- Links the pull rod of a spring balancer to a pin on a robot's lower arm.
- The pin is Ø40 and sits between two lugs 46 mm apart. The eye swings on it with every stroke of the arm, on two needle bearings side by side, each Ø47 outside and 20 mm wide.
- The rod is Ø40. Its shoulder stops 76 mm from the pin's axis, and beyond it an M24 end reaches 32 mm further.
- Pull: up to 26 kN, never a push.
- 2,000 pieces a year.

The lugs leave 46 mm. I make the eye 42 mm wide, which gives 2 mm of air a side and takes both bearings with 1 mm between them. They sit in one Ø47 through bore.

Round the bore the eye is Ø80, so 16.5 mm of steel stands on each side. The pull of 26 kN on 2 × 16.5 × 42 mm² is 19 MPa. From there the flanks run straight to a foot 50 mm wide, on which the rod's Ø40 shoulder seats.

The M24 thread goes 38 mm deep. Its first 6 mm are bored out to Ø25, so the shoulder can seat hard. The drill's point stops about 2 mm short of the bearing bore, so the thread can't go deeper without moving the rod.

The shape is a plain outline of constant width. It is milled from a C45 block, then bored and tapped, with no forging die to pay for.

CAD program (CadQuery, mm):

```python
"""Rod eye."""

import math
import cadquery as cq

LUG_GAP = 46
EYE_NECK = 76
EYE_WIDTH = LUG_GAP - 4
EYE_RADIUS = 40
CORNER = 4
CORNER_X = 21  # centres of the rounded corners at the neck

BORE = 47
SINK, SINK_DEPTH = 25, 6
THREAD, THREAD_DEPTH = 24, 38
PITCH = 3
TAP_DRILL = 21

# The flanks touch both the eye and the rounded corners at this angle.
rise = EYE_NECK - CORNER
flank = math.atan2(rise, -CORNER_X) - math.acos((CORNER - EYE_RADIUS) / math.hypot(CORNER_X, rise))
touch_x, touch_z = EYE_RADIUS * math.cos(flank), EYE_RADIUS * math.sin(flank)
foot = (EYE_RADIUS + EYE_NECK * math.sin(flank)) / math.cos(flank)

eye = (
    cq.Workplane("XZ")
    .moveTo(-foot, -EYE_NECK)
    .lineTo(foot, -EYE_NECK)
    .lineTo(touch_x, touch_z)
    .threePointArc((0, EYE_RADIUS), (-touch_x, touch_z))
    .close()
    .extrude(EYE_WIDTH / 2, both=True)
    .edges("|Y")
    .edges("<Z")
    .fillet(CORNER)
)

# The bore, with a 0.6 chamfer on the +Y face
eye = eye.faces(">Y").workplane(origin=(0, 0, 0)).cskHole(BORE, BORE + 2 * 0.6, 90)

# The sunk and tapped hole in the neck
core = TAP_DRILL / 2
thread_end = -EYE_NECK + THREAD_DEPTH
floor = thread_end + 2 * PITCH
tapped_hole = (
    cq.Workplane("XZ")
    .polyline([
        (0, -EYE_NECK),
        (SINK / 2, -EYE_NECK),
        (SINK / 2, -EYE_NECK + SINK_DEPTH),
        (THREAD / 2, -EYE_NECK + SINK_DEPTH),
        (THREAD / 2, thread_end),
        (core, thread_end),
        (core, floor),
        (0, floor + 0.6 * core),
    ])
    .close()
    .revolve(360, (0, 0, 0), (0, 1, 0))
)

result = eye.cut(tapped_hole)
```
